A robot arm stands on a kiosk counter inside a lit surround, and this part is the visible skin between the arm and the light. Heights are from the counter, diameters about the arm's axis. The arm's foot, Ø122 mm, must lift out through the middle. On the outside the part rests on a bonding ledge of the light ring, which falls from 17.2 mm high at Ø198 to 16.2 mm at Ø206; the light's own face begins at Ø206. A rubber skirt is bonded under the inner edge and needs a flat at least 3.5 mm wide there. Nothing may stand higher than 30 mm. The part carries only the push of a hand with a wet cloth, several times a day, and meets milk and syrup. 1,000 a year are needed.

The part is a shallow round shell that hands touch, so I spin it from 1.2 mm 3003-H14 sheet; one mandrel forms it, which suits 1,000 a year. The bare alloy, common in cookware, resists milk and syrup.

The hole is Ø124, which leaves 1 mm all round the foot. Next to it runs a flat land 4 mm wide at 27 mm height, whose underside takes the skirt. From there the skin falls to 17.5 mm at Ø205.4, a slope of about 14.5°. That is the slope of the ledge, so the bond has an even layer, and spills run outward away from the hole. The outer edge stops 0.3 mm short of the light's face. Both cut edges are rounded by 0.3 mm on the top side, where a cloth or a finger passes.

CAD program (build123d, mm):

```python
"""Inner cone."""

from build123d import *

EDGE_BREAK = 0.3  # chamfer or radius on the turned and trimmed edges that a hand meets
DISC_SHEET = 1.2
DISC_HOLE = 124
DISC_TOP = 27
DISC_LAND = 4
LIGHT_D, LIGHT_W, LIGHT_Z = 216, 10, (17.5, 15)  # heights of the ring's inner and outer edge


def half_section(*corners):
    """Half section of a round piece: corners (r, z), or (r, z, chamfer); a negative chamfer is a radius."""
    with BuildSketch() as sketch:
        with BuildLine():
            Polyline(*[c[:2] for c in corners], close=True)
        make_face()
        for r, z, size in (c for c in corners if len(c) == 3):
            corner = sketch.vertices().sort_by_distance((r, z, 0))[0]
            chamfer(corner, size) if size > 0 else fillet(corner, -size)
    return Plane.XZ * sketch.sketch


def inner_cone_line():
    """The outer skin of the cone, from its hole outward."""
    return [(DISC_HOLE / 2, DISC_TOP), (DISC_HOLE / 2 + DISC_LAND, DISC_TOP), ((LIGHT_D - LIGHT_W) / 2 - 0.3, LIGHT_Z[0])]


def underside(line):
    """The line one sheet thickness further in."""
    normals = [Vector(b[1] - a[1], a[0] - b[0]).normalized() for a, b in zip(line, line[1:])]
    shifts = [(m + n) / (1 + m.dot(n)) * DISC_SHEET for m, n in zip(normals[:1] + normals, normals + normals[-1:])]
    return [(r + s.X, z + s.Y) for (r, z), s in zip(line, shifts)]


line = inner_cone_line()

with BuildPart() as cone:
    revolve(half_section((*line[0], -EDGE_BREAK), *line[1:-1], (*line[-1], -EDGE_BREAK), *underside(line)[::-1]), Axis.Z)

result = cone.part
```
